Starboard wing panel of a VTOL drone, 6,000 a year. It makes half the lift, 215 N at worst, at up to 150 km/h. In mm: x aft from the nose, y to starboard, z up; chord plane z 92.

Root: chord x 326 to 638 at y 88, section 14% thick, closed by a 2.5 thick rib as far aft as x 565. The tip may reach y 850.

Carbon tubes at z 97.5 take the bending: 22 across at x 422 to y 508, then 20 to y 700; 14 at x 512 to y 359. A nacelle 36 wide crosses at y 341, forward of x 526; its beam, aft of x 399, rises to z 114.5. Tubes, beam and leads go in from below; leads start at x 467.

The aileron's hinge line starts at x 554, y 395, z 97 and runs 397 outward, 4.8° forward. Hinge leaves, 16 x 1, sit 40, 175 and 357 along it. Its servo, 23 x 12 x 26, lies 78 ahead, 202 along.

The tubes carry the bending, so the panel only has to hold its shape and pass the air load to them. Moulded bead foam does that: 0.19 m² with a mean thickness of 25.5 mm at 50 g/l is about 0.24 kg before the channels and the aileron are taken out.

The panel tapers straight and ends in a rounded tip at y 850. The section is cambered by 3%, for lift at low speed. The trailing edge is 3 mm thick, because beads do not fill a sharp one.

Everything that enters from below has an open channel: round-bottomed grooves for the tubes, a bed for the beam and a 28 mm wide lane for the leads. The lower skin is recessed there for separate covers. This lets the mould part on the chord plane.

The servo's pocket opens upward, so the servo can be changed without disturbing the spars. Three slits, 12.4 deep and 1.3 high, take the hinge leaves with glue on both faces. They run across the mould's draw, so they are cut after moulding.

CAD program (CadQuery, mm):

```python
"""Right wing."""

import math
import cadquery as cq

SPAN = 1700
GLUE = 0.1
WING_Z, ROOT_Y, TIP_ROUND = 92, 88, 55
WING_LE, WING_LE_SWEEP, WING_TE, WING_TE_SWEEP = 320, 0.066, 647, -0.104
WING_CAMBER, WING_THICK = 0.03, 0.14
FOAM_EDGE = 3  # blunt trailing edges
RIB_THICK, RIB_END = 2.5, 565
SPAR_X, REAR_SPAR_X, SPAR_Z, SPAR_END = 422, 512, 97.5, 700
MAIN_SLEEVE, REAR_SLEEVE, OUTER_SPAR = (22, 20.2, 420), (14, 12.2, 273), (20, 17, 250)  # carbon tubes: outside, bore, length
LANE_X = 467
LANE_WIDE = 28
LANE_TOP = 104
WELL_X = (457, 475)
WELL_Y = (505, 549)
WELL_TOP = 101
INNER_COVER_X, OUTER_COVER_X = (405, 526), (405, 475)
GLUE_SLOT = (506, 338, 15, 4)
AILERON_AT, AILERON_SKEW, AILERON_LONG, AILERON_HINGES = (554, 395, 97), 4.8, 397, (40, 175, 357)
HINGE_GAP = 1.8
END_GAP = 1
HINGE_SLIT = (14.2, 18, 1.3)
AILERON_SERVO = (-78, 202, 9)
SERVO = (23, 12, 26)
SERVO_AXIS = 6
SERVO_EARS = (32, 1.5, 6)
NACELLE_Y = 341
NACELLE_HALF = 18
NACELLE_HIGH = 32
BEAM_X = (245, 526)
BEAM_TOP = 104
LID_END = 399
LUG_WALLS = (6, 4.5)
DOUBLER_WALL = 4
BEAM_Z = WING_Z - NACELLE_HIGH / 2
AILERON_LINE = cq.Location(AILERON_AT, (0, 0, 1), AILERON_SKEW)


def block(x, y, z, on=cq.Location()):
    """A box between the given ends."""
    middle = cq.Location((sum(x) / 2, sum(y) / 2, sum(z) / 2))
    return cq.Workplane(cq.Plane(on * middle)).box(x[1] - x[0], y[1] - y[0], z[1] - z[0])


def foil_height(s, chord, camber, thick, side):
    """Height of a NACA four-digit section over its chord line, at the share s of the chord."""
    mean = camber * (s * (0.8 - s) / 0.16 if s < 0.4 else (0.2 + 0.8 * s - s * s) / 0.36)
    half = 5 * thick * (0.2969 * math.sqrt(s) - 0.126 * s - 0.3516 * s ** 2 + 0.2843 * s ** 3 - 0.1036 * s ** 4)
    return chord * mean + side * (chord * half + FOAM_EDGE / 2 * s)


def foil(nose, chord, camber, thick):
    """The outline of an aerofoil."""
    x, y, z = nose
    edges = []
    for side in (1, -1):
        points = [cq.Vector(x + s * chord, y, z + foil_height(s, chord, camber, thick, side))
                  for s in [(k / 12) ** 2 for k in range(13)]]
        edges.append(cq.Edge.makeSpline(points, parameters=list(range(13))))
    return cq.Wire.assembleEdges([*edges, cq.Edge.makeLine(edges[0].endPoint(), edges[1].endPoint())])


def panel(section, root, knee, tip, draw_back):
    """A straight taper from root to knee, then a rounded tip whose leading edge draws back."""
    turns = [math.radians(10 * k) for k in range(9)]
    rows = [(math.sin(t) / math.sin(turns[-1]), 1 - math.cos(t)) for t in turns]
    tip_rows = [section(knee + (tip - knee) * s, draw_back * back, math.sqrt(1 - 0.97 * s ** 4)) for s, back in rows]
    taper = cq.Solid.makeLoft([section(root), section(knee)])
    return cq.Workplane(obj=taper).union(cq.Workplane(obj=cq.Solid.makeLoft(tip_rows)))


def wing_foil(y, back=0.0, share=1.0):
    nose = WING_LE + WING_LE_SWEEP * y + back
    return foil((nose, y, WING_Z), WING_TE + WING_TE_SWEEP * y - nose, WING_CAMBER * share, WING_THICK * share)


NACELLE_SIDES = (NACELLE_Y - NACELLE_HALF - 0.2, NACELLE_Y + NACELLE_HALF + 0.2)
OUTER_COVER_Y = (NACELLE_SIDES[1], SPAR_END + 5)
SPAR_SEATS = [(SPAR_X, MAIN_SLEEVE[0], (ROOT_Y - 1, ROOT_Y + MAIN_SLEEVE[2] + GLUE)), (SPAR_X, OUTER_SPAR[0], (ROOT_Y + MAIN_SLEEVE[2], SPAR_END + GLUE)),
              (REAR_SPAR_X, REAR_SLEEVE[0], (ROOT_Y - 1, NACELLE_SIDES[1]))]


def hinge_slits():
    """Slits along x: each hinge leaf is buried in one, glued on both faces and keyed by its holes"""
    deep, wide, high = HINGE_SLIT
    slits = []
    for station in AILERON_HINGES:
        x, y, z = (AILERON_LINE * cq.Location((0, station, 0))).toTuple()[0]
        y -= deep / 2 * math.sin(math.radians(AILERON_SKEW))
        slits.append(block((x - deep, x), (y - wide / 2, y + wide / 2), (z - high / 2, z + high / 2)))
    return slits


def groove(x, y, z, d):
    """A round-ended channel from below, for a rod or tube along y."""
    r = (d + GLUE) / 2
    return (
        cq.Workplane("XZ", origin=(x, y[0], z))
        .moveTo(r, -30)
        .lineTo(r, 0)
        .threePointArc((0, r), (-r, 0))
        .lineTo(-r, -30)
        .close()
        .extrude(y[0] - y[1])
    )


def servo_pocket():
    x, y, z = AILERON_SERVO
    long, thick, high = SERVO
    near, floor, ear = x - SERVO_AXIS, z - thick / 2, (SERVO_EARS[0] - long) / 2
    return [
        block((near - GLUE, near + long + GLUE), (y - high - GLUE, y + GLUE), (floor, 40), AILERON_LINE),
        block((near - ear - 0.5, near + long + ear + 0.5), (y - SERVO_EARS[2] - SERVO_EARS[1] - 0.3, y - SERVO_EARS[2] + 0.3), (floor, 40), AILERON_LINE),
        block((x - 12, x + 24), (y, y + 14), (floor, 40), AILERON_LINE),  # well in which the arm swings
    ]


def tangent(a, b):
    """Ends of the line from circle a to circle b, each (x, z, radius), that keeps both on its left."""
    dx, dz = b[0] - a[0], b[1] - a[1]
    turn = math.atan2(dz, dx) - math.acos((a[2] - b[2]) / math.hypot(dx, dz))
    return [(x + r * math.cos(turn), z + r * math.sin(turn)) for x, z, r in (a, b)]


def beam_crest(y, grow=0.0):
    """Inside the wing the beam's walls rise over both sleeves, where its bending is greatest"""
    main, rear = [(x, SPAR_Z, sleeve[0] / 2 + wall + grow)
                  for x, sleeve, wall in zip((SPAR_X, REAR_SPAR_X), (MAIN_SLEEVE, REAR_SLEEVE), LUG_WALLS)]
    foot, rear_start = tangent((REAR_SPAR_X, BEAM_Z, 0), rear)
    rear_end, main_start = tangent(rear, main)
    main_end, shoulder = tangent(main, (LID_END + 1, BEAM_TOP + grow, 0))
    return (
        cq.Workplane("XZ", origin=(0, y, 0))
        .moveTo(LID_END + 1, BEAM_Z)
        .lineTo(*foot)
        .lineTo(*rear_start)
        .tangentArcPoint(rear_end, relative=False)
        .lineTo(*main_start)
        .tangentArcPoint(main_end, relative=False)
        .lineTo(*shoulder)
        .close()
    )


def servo_lead_end():
    x, y, z = AILERON_SERVO
    return (AILERON_LINE * cq.Location((x + 5.5, y - SERVO[2], z - 3.5))).toTuple()[0]


def wing_channels():
    """What is sunk into the wing from below: the nacelle beam's bed, spar grooves and wire lanes"""
    channels = [block((LID_END, BEAM_X[1] + 0.3), NACELLE_SIDES, (BEAM_Z - 10, BEAM_TOP + GLUE))]
    for y, way in zip(NACELLE_SIDES, (1, -1)):
        channels.append(beam_crest(y, 2 * GLUE).extrude(-way * (DOUBLER_WALL + 0.5)))
    for x, d, y in SPAR_SEATS:
        channels.append(groove(x, y, SPAR_Z, d))
    channels.append(block((LANE_X - LANE_WIDE / 2, LANE_X + LANE_WIDE / 2), (ROOT_Y - 1, NACELLE_Y), (BEAM_Z - 10, LANE_TOP)))
    for y, top in (((NACELLE_Y, WELL_Y[0]), WELL_TOP), ((WELL_Y[1], servo_lead_end()[1] + 2), LANE_TOP + 1)):
        channels.append(block((LANE_X - 5, LANE_X + 5), y, (BEAM_Z - 10, top)))
    channels.append(block(WELL_X, WELL_Y, (BEAM_Z - 10, WELL_TOP)))
    return channels


def make_right_wing():
    wing = (
        panel(wing_foil, ROOT_Y, SPAN / 2 - TIP_ROUND, SPAN / 2, 38)
        .cut(block((0, RIB_END), (0, ROOT_Y + RIB_THICK), (0, 200)))
        .cut(block((-HINGE_GAP, 100), (-END_GAP, AILERON_LONG + END_GAP), (-30, 30), AILERON_LINE))
        .cut(block((0, LID_END + 1), NACELLE_SIDES, (0, 200)))  # notch for the nacelle, through the whole thickness
        .cut(block(INNER_COVER_X, (0, NACELLE_Y), (0, WING_Z)))
        .cut(block(OUTER_COVER_X, (NACELLE_Y, OUTER_COVER_Y[1]), (0, WING_Z)))
    )
    for tool in [*wing_channels(), *hinge_slits(), *servo_pocket()]:
        wing = wing.cut(tool)
    # glue is run in here onto the rear sleeve
    glue_slot = cq.Workplane("XY", origin=(*GLUE_SLOT[:2], SPAR_Z)).slot2D(*GLUE_SLOT[2:]).extrude(30)
    return wing.cut(glue_slot)


result = make_right_wing()
```
